- Job: close the rear corner of a motion platform's welded hexagonal base, and carry its connector plate.
- Datum: centre of the rail's outer face.
- Room: 40 mm deep and 80 mm high, between a foot plate and a deck that are welded on.
- Each end meets a 40 x 80 mm mild steel rail at 120°. The length is 240 mm on the centreline.
- The connector plate is 150 x 64 mm and held by M4 screws at ±68 mm across and ±24 mm up.
- Two connector bodies of 37 mm diameter stand at ±30 mm and reach 26 mm in; their leads run on into the space behind.
- An earth terminal with a 14 mm flange is welded to the outer face, 108 mm to one side.
- Indoors, painted after welding, with the earth terminal and the connector plate's seat masked: both stay bare metal to carry the earth. 40 a year.

The neighbours are mild steel tube, so this is S235 tube of 80 x 40 mm, sawn with a 30° mitre at each end and welded in.

The wall is set by the M4 screws, which thread straight into it. A 2 mm wall gives 2 / 0.7, under three turns; 5 mm gives seven, and no nuts are needed inside a closed corner.

The two bodies span 60 + 37 = 97 mm, so the window is 104 x 46 mm, with 3.5 mm to spare at each side and 4.5 mm above and below. It goes through both walls, because the leads must leave at the back. The plate overlaps it by 23 mm at the ends and 9 mm above and below. The outer face stays plain beyond the plate for the earth terminal.

The part in build123d (millimetres):

```python
"""Socket rail. X runs along it and Z up; the origin is the tube's centre, 20 behind the middle of the outer face, which looks toward +Y."""

import math
from build123d import *

def tan(degrees):
    return math.tan(math.radians(degrees))


TUBE_W, TUBE_H, TUBE_R = 40, 80, 5
TUBE_WALL = 2
SIDE_R = 414
CORNER_R = 600
MITRE = 30


def half_width(radius, inset=0):
    """Half the width of a corner of the base at that distance from the centre."""
    return (SIDE_R - inset - radius / 2) / math.cos(math.radians(MITRE))


CORNER_RAIL_L = 2 * half_width(CORNER_R - TUBE_W / 2, TUBE_W / 2)
SOCKET_RAIL_WALL, SOCKET_RAIL_R = 5, 6  # thick enough for its threads
WINDOW_L, WINDOW_H, WINDOW_R = 104, 46, 10
PLATE_SCREW_X, PLATE_SCREW_Y = 68, 24
PLATE_SCREWS = [(i * PLATE_SCREW_X, j * PLATE_SCREW_Y) for i in (-1, 1) for j in (-1, 1)]
DOWN = (Align.CENTER, Align.CENTER, Align.MAX)


def tube_section(thickness=TUBE_WALL, corner=TUBE_R):
    with BuildSketch(Plane.YZ) as section:
        RectangleRounded(TUBE_W, TUBE_H, corner)
        RectangleRounded(TUBE_W - 2 * thickness, TUBE_H - 2 * thickness, corner - thickness, mode=Mode.SUBTRACT)
    return section.sketch


def mitred_tube(length, *section):
    """A tube along X whose longer side faces +Y."""
    extrude(tube_section(*section), amount=length / 2 + TUBE_W, both=True)
    for end in (-1, 1):
        split(bisect_by=Plane((end * length / 2, 0, 0), z_dir=(-end, tan(MITRE), 0)))


def blind(d, depth):
    Cylinder(d / 2, depth, align=DOWN, mode=Mode.SUBTRACT)


with BuildPart() as part:
    mitred_tube(CORNER_RAIL_L, SOCKET_RAIL_WALL, SOCKET_RAIL_R)
    with BuildSketch(Plane.XZ):
        RectangleRounded(WINDOW_L, WINDOW_H, WINDOW_R)
    extrude(amount=TUBE_W, both=True, mode=Mode.SUBTRACT)
    with Locations(Plane((0, TUBE_W / 2, 0), x_dir=(-1, 0, 0), z_dir=(0, 1, 0))):
        with Locations(*PLATE_SCREWS):
            blind(4, TUBE_W / 2)

result = part.part
```
